The user tips a drone's camera lens by hand, and it stays where it is put. Design the moving piece that holds the lens module. Measure from the tilt axis, which runs across the aircraft 19.3 mm above the ground.

- Lens module: a 6.6 × 6.6 × 4.5 mm block with a 5.4 mm barrel 3.3 mm long in front and a ribbon behind. It goes in from the rear.
- Two fixed cheeks stand 12.6 mm apart, 1.1 mm thick, with round-bottomed slots 3.2 mm wide for the pivots. Beyond each cheek there is 3 mm of free room.
- An O-ring, 3 mm inside and 1 mm thick, goes on each pivot and must be squeezed.
- Level stop: a fixed rib 4.6 mm above the axis, 3.2 to 4.3 mm ahead of it.
- Lower stop: a fixed edge 6.2 mm below and 1.7 mm behind the axis, to be met at 60° down.
- At 60° nothing may come nearer the ground than 9.5 mm.
- A fixed lid lies 6 mm above the axis, from 5 mm ahead of it rearward.
- Finger loads only. 60,000 a year.

The two stops settle the height. At 60° the lower edge lies 1.73 sin 60° + 6.2 cos 60° = 4.6 mm from the axis, measured square to the head's underside. The upper rib is also at 4.6 mm, so a body 9.2 mm high meets both. It ends 3.5 mm behind the axis: its upper rear edge swings at √(3.5² + 4.6²) = 5.8 mm and passes 0.2 mm under the lid.

It is 11 mm wide, which leaves 0.8 mm to each cheek and squeezes the 1 mm O-rings by a fifth. That friction holds the tilt. The pivots are 3 mm in diameter and reach 8 mm from the middle, through the cheeks and into the free room.

A square pocket of 6.9 mm takes the module from behind, against a 1.2 mm front wall. The pocket has no catch, so the module is glued in. An 8 mm round boss shields the barrel and gives the finger a grip. Tilted fully, its lower edge is 7.5 sin 60° + 4 cos 60° = 8.5 mm below the axis, so 10.8 mm above the ground.

Body and pivots are one ABS moulding, parted through the pivots so that they come out round without slides.

CAD program (build123d, mm):

```python
"""Lens head. It looks along -x and tilts about y on two trunnions."""

from build123d import *

DRAFT, FINE_DRAFT = 1, 0.6
HEAD_FRONT, HEAD_BACK, HEAD_WIDTH, HEAD_HEIGHT, HEAD_BOSS_D, HEAD_BOSS = 5, 3.5, 11, 9.2, 8, 2.5
TRUNNION_D = 3
TRUNNION_END = 8
LENS_BLOCK, LENS_D = 6.6, 5.4
CHAMFER = 0.3


def lens_room(end):
    with BuildPart() as room:
        with BuildSketch(Plane.YZ.offset(end)):
            Rectangle(LENS_BLOCK + 0.3, LENS_BLOCK + 0.3)
        extrude(amount=1.2 - HEAD_FRONT - end, taper=FINE_DRAFT)
        with BuildSketch(Plane.YZ):
            Circle((LENS_D + 0.2) / 2)
        extrude(amount=-HEAD_FRONT - HEAD_BOSS)
    return room.part


with BuildPart() as head:
    for length in (-HEAD_FRONT, HEAD_BACK):
        with BuildSketch(Plane.YZ):
            RectangleRounded(HEAD_WIDTH, HEAD_HEIGHT, 0.8)
        extrude(amount=length, taper=0.5)
    with BuildSketch(Plane.YZ.offset(-HEAD_FRONT)):
        Circle(HEAD_BOSS_D / 2)
    extrude(amount=-HEAD_BOSS, taper=DRAFT)
    Cylinder(TRUNNION_D / 2, 2 * TRUNNION_END, rotation=(90, 0, 0))
    chamfer(head.faces().filter_by(Axis.Y).edges(), CHAMFER)
    add(lens_room(HEAD_BACK), mode=Mode.SUBTRACT)

result = head.part
```
